A drone's battery pack slides into its bay like a drawer. Design the lower part of the pack's case. Lengths run from the pack's front, and heights from its underside.

- The bay is 142.5 mm wide and 85 mm high for each pack. Rails carry only the lowest edges of its flanks.
- The cell stack weighs 4.15 kg and measures 120 x 182 x 76 mm. It starts at 19 mm and stands on the floor. Foam on both flanks, from 21 to 165 mm, needs 7 mm a side.
- The lid meets this part at height 61. It has four screw bosses, 56 mm either side, at 12.5 and 207.5 mm, which are 5.9 mm thick at their ends and reach 1 mm below the joint, and a latch groove 3.2 mm deep in each flank from 170 mm.
- The connector, 40 mm wide, enters the front above the joint.
- A charge gauge, 48 mm wide, sits above the joint at the very rear, where the hand pulls.
- One hand draws the pack out by its rear.
- Cell gas must escape, rain must stay out, and the case must not feed a fire.
- 240 a year.

The fire demand points to a V0 grade, and PC-ABS also takes knocks. Walls of 1.7 mm, deep wells and a joint that must seal suit injection moulding, and 240 a year share one simple two-part tool. The outer walls have 1° of draft, and the wells 0.6°.

The tray is 141.5 mm wide and 220 long, and the front corners are bevelled by 3 mm to find the rails. Behind, the lower half of a hollow bow reaches 36 mm further and leaves 25 mm for the fingers.

A tongue, 0.8 mm thick and 2 mm high, runs round the joint for the lid to lap over and be bonded. It is interrupted for the connector at the front and for a gauge in the handle. The lid's latch grooves run on down the flanks, so both outlines match. Screws enter from below through four wells, which stand just clear of the cells' ends. The vent is a slot of 60 x 12 mm across the floor behind the cells, centred at 209 mm. One failing cell of 22 Ah gives off 20 litres of gas or more in about ten seconds. A 3 mm hole would only let the case breathe: to pass 2 litres a second, its 7 mm² needs 280 m/s and some 0.5 bar even without a membrane; that is 1.5 kN on the floor, and would burst the case. The slot's 690 mm² passes them at 3 m/s.

A waterproof membrane, stuck on from outside, covers the slot until the gas pushes it off. That should happen at about 0.1 bar, or 0.3 kN on the floor, which pulls on the slot's long edges with only 0.06 N/mm. Common tape holds some 0.4 N/mm, so the membrane's designer is asked for a low-tack adhesive, and for a size of 67 x 19 mm. Two feet, 3 mm high, lift the slot off a bench, which would otherwise shut it and rub the membrane; they stay behind the bay. Whether the membrane lets go in time, and whether the slot passes enough gas from a failing cell, is to be tested.

The part in FreeCAD (millimetres):

```python
"""Battery tray."""

import math

import FreeCAD as App
import Part
from FreeCAD import Vector

CLEAR = {2.5: 2.9, 3: 3.4, 4: 4.5, 5: 5.5}  # clearance holes
BATTERY_W = 141.5
BATTERY_H = 84
BATTERY_FRONT = -98
CASE_L = 220
CASE_WALL = 1.7
CASE_SEAM = 19
DRAFT = 1
CASE_BEVEL, OVERTRAVEL = 3, 1  # the nose leads into the rails, and the hook drops in before the pack is home
CASE_SCREWS = [(x, y) for x in (-56, 56) for y in (12.5, 207.5)]
TONGUE_T = 0.8
TONGUE_H = 2
CASE_VENT, CASE_VENT_SIZE = (0, 209), (60, 12)  # for a failing cell's gas, under a membrane that it pushes off
VENT_FEET, VENT_FOOT_H = [(-43, 209), (43, 209)], 3  # they keep a bench from shutting the vent
CATCH_Y = 31
CATCH_HOOK = 42
HOOK_DEEP, HOOK_RAKE = 2.7, 17  # the raked face lies square to the line to the pivot, so a pull on the pack cannot open the catch
HANDLE_W = 136
HANDLE_Z = (12, 33.5)
HANDLE_OUT = 36
Z = Vector(0, 0, 1)


def both_sides(half):
    """A closed outline from its right half."""
    return [*half, *[(-x, y) for x, y in reversed(half)]]


def polygon(points):
    return Part.makePolygon(points + points[:1])


def outline(points, z):
    return Part.Face(polygon([Vector(p[0], p[1], z) for p in points]))


def holes(points, way, d, depth):
    return [Part.makeCylinder(d / 2, depth, Vector(*p), way) for p in points]


def at_z(points, z):
    return [(x, y, z) for x, y in points]


CELLS_Z, SCREW_SEAT = CASE_WALL - BATTERY_H / 2, CASE_SEAM - 3


def mitred(points, inset):
    """An outline's corners, with each side moved in."""
    corners = [Vector(*p) for p in points]
    hand = math.copysign(1, sum(a.cross(b).z for a, b in zip(corners, corners[1:] + corners[:1])))
    inward = [Z.cross(b - a).normalize() * hand for a, b in zip(corners, corners[1:] + corners[:1])]
    return [p + (m + n) * (inset / (1 + m.dot(n))) for p, m, n in zip(corners, inward[-1:] + inward, inward)]


def drafted(points, z0, z1, inset=0):
    """An outline that narrows from z0 to z1, so that it leaves the mould."""
    lean = abs(z1 - z0) * math.tan(math.radians(DRAFT))
    return Part.makeLoft([polygon([p + Z * z for p in mitred(points, by)]) for by, z in ((inset, z0), (inset + lean, z1))], True, True)


def cone(at, d0, z0, d1, z1):
    return Part.makeCone(d0 / 2, d1 / 2, z1 - z0, Vector(at[0], at[1], z0))


def case_outlines():
    """At the seam: the body with the groove for the catch, and the bow of the handle."""
    side, half, notch, end = BATTERY_W / 2, HANDLE_W / 2, CATCH_Y + CATCH_HOOK - BATTERY_FRONT - OVERTRAVEL, CASE_L + HANDLE_OUT
    floor, rake = side - HOOK_DEEP - 0.5, math.tan(math.radians(HOOK_RAKE))
    body = both_sides([(side - CASE_BEVEL, 0), (side, CASE_BEVEL), (side, notch + HOOK_DEEP * rake), (floor, notch - 0.5 * rake), (floor, notch + 9), (side, notch + 13), (side, CASE_L)])
    bow = [(half, CASE_L - 5), (half, CASE_L + 17), (half - 22, end)]
    grip = [(half - 11, CASE_L - 5), (half - 11, CASE_L + 12), (half - 26, end - 11)]
    return body, both_sides(bow) + both_sides(grip)[::-1]


def seam_plan(inset):
    """The case's plan, as high as the tongue."""
    body, handle = [outline(mitred(points, inset), CASE_SEAM).extrude(Z * TONGUE_H) for points in case_outlines()]
    return body.fuse(handle)


def case_windows():
    """For plug and gauge: each one's outline and height."""
    return [(both_sides([(half, y - 1), (half, y + 4)]), height) for half, y, height in ((20.2, 0, 15.1), (24.15, CASE_L + HANDLE_OUT - 3, 10.1))]


def battery_shape(way, inset=0):
    """The lid (way 1) or the tray (-1) as a solid. The origin is the middle of the pack's front."""
    body, handle = case_outlines()
    shape = drafted(body, CASE_SEAM, way * (BATTERY_H / 2 - inset), inset)
    # 45 degree bevel along the front edge
    reach, top = CASE_BEVEL + 1 + inset * math.sqrt(2), BATTERY_H / 2
    corners = [(reach + 10, top + 10), (-10, top + 10), (-10, top - reach - 10)]
    bevel = Part.Face(polygon([Vector(-BATTERY_W, y, way * z) for y, z in corners]))
    shape = shape.cut(bevel.extrude(Vector(2 * BATTERY_W, 0, 0)))
    shape = shape.fuse(drafted(handle, CASE_SEAM, HANDLE_Z[way > 0] - way * inset, inset))
    if way < 0 and not inset:  # wells for the screws
        shape = shape.cut([cone(p, 7.2, -BATTERY_H / 2, 6, SCREW_SEAT) for p in CASE_SCREWS])
    return shape.removeSplitter()


room = battery_shape(-1, CASE_WALL)
room = room.cut([cone(p, 10, CELLS_Z, 8.8, CASE_SEAM) for p in CASE_SCREWS])
part = battery_shape(-1).cut(room)

tongue = seam_plan(CASE_WALL - TONGUE_T).cut(seam_plan(CASE_WALL))
tongue = tongue.cut([outline(window, CASE_SEAM).extrude(Z * TONGUE_H) for window, height in case_windows()])
part = part.fuse(tongue).removeSplitter()

(x, y), r = CASE_VENT, CASE_VENT_SIZE[1] / 2
straight = CASE_VENT_SIZE[0] / 2 - r
a, b = Vector(x - straight, y - r, CELLS_Z), Vector(x + straight, y - r, CELLS_Z)
c, d = Vector(x + straight, y + r, CELLS_Z), Vector(x - straight, y + r, CELLS_Z)
slot = Part.Wire([
    Part.LineSegment(a, b).toShape(),
    Part.Arc(b, Vector(x + straight + r, y, CELLS_Z), c).toShape(),
    Part.LineSegment(c, d).toShape(),
    Part.Arc(d, Vector(x - straight - r, y, CELLS_Z), a).toShape(),
])
part = part.cut(Part.Face(slot).extrude(Z * -CASE_WALL))

part = part.fuse([cone(p, 5, -BATTERY_H / 2 - VENT_FOOT_H, 5.2, -BATTERY_H / 2 + 0.5) for p in VENT_FEET])
part = part.cut(holes(at_z(CASE_SCREWS, CASE_SEAM), -Z, 6.2, 1))
part = part.cut(holes(at_z(CASE_SCREWS, CASE_SEAM), -Z, CLEAR[3], 4))

result = part.removeSplitter()
Part.show(result)
```
